A stud is needed on a toggle link in a hand-operated switch. The same part serves in two places: as the link's pivot, and as the peg by which a lever drives the link.

From the link's outer face, going outward:
- a fixed side plate lies from 0.2 to 1.7 mm, with a 6.0 mm hole for the pivot and a 6.2 mm slot for the peg;
- the lever lies from 1.9 to 3.4 mm, and pushes on the stud's flank.

The link is 1.5 mm thick, with 4 mm holes. Behind it a coil spring passes 1.3 mm from its inner face.

With a welded contact, the lever pushes the peg with about 500 N. All pivots are greased. There are four per switch and six switches per panel: 14,400 a year.

14,400 small studs a year suit cold heading from C10C wire, which is also soft enough to peen.

The journal is 5.8 mm in diameter, giving 0.2 mm of play in the side plate's hole. It is 3.5 mm long, so it passes both plates and ends 0.1 mm beyond the lever. A 0.2 mm chamfer helps assembly.

A 4 mm shank passes the link and is peened to a head 5.5 mm across and 0.7 mm high. That leaves 0.6 mm to the spring.

The lever pushes 2.65 mm from the link, so 500 N bends the stud with 1.3 N m. If the shank took this alone it would see about 210 MPa. The shoulder must therefore be drawn tight against the link, so that it shares the bending. Shear in the shank is 500 / 12.6 = 40 MPa.

CAD program (CadQuery, mm):

```python
"""Link rivet. Two stand on each upper link, whose outer face is z = 0: its pivot, and the stud that the lever drives."""

import cadquery as cq

RUNNING_PLAY = 0.2
JOURNAL_CHAMFER = 0.2
STEEL = 1.5
PIN_D = 4
PIVOT_PIN_D = 6
RIVET_HEAD = (5.5, 0.7)
UPPER_LINK_Z = 8.8
LEVER_Z = 12.2
JOURNAL_D = PIVOT_PIN_D - RUNNING_PLAY
RIVET_JOURNAL = LEVER_Z + 0.1 - UPPER_LINK_Z


def journal(length):
    """The outline of a stud that stands under z = 0."""
    r = JOURNAL_D / 2
    return [(0, -length), (r - JOURNAL_CHAMFER, -length), (r, JOURNAL_CHAMFER - length), (r, 0)]


def rivet_end(start, thick=STEEL):
    """The outline of a shank that passes a plate and is peened over it."""
    (head, high), face = RIVET_HEAD, start + thick
    return [(PIN_D / 2, start), (PIN_D / 2, face), (head / 2, face), (head / 2 - 0.3, face + high), (0, face + high)]


profile = journal(RIVET_JOURNAL) + rivet_end(0)

result = cq.Workplane("XZ").polyline(profile).close().revolve(360, (0, 0), (0, 1))
```
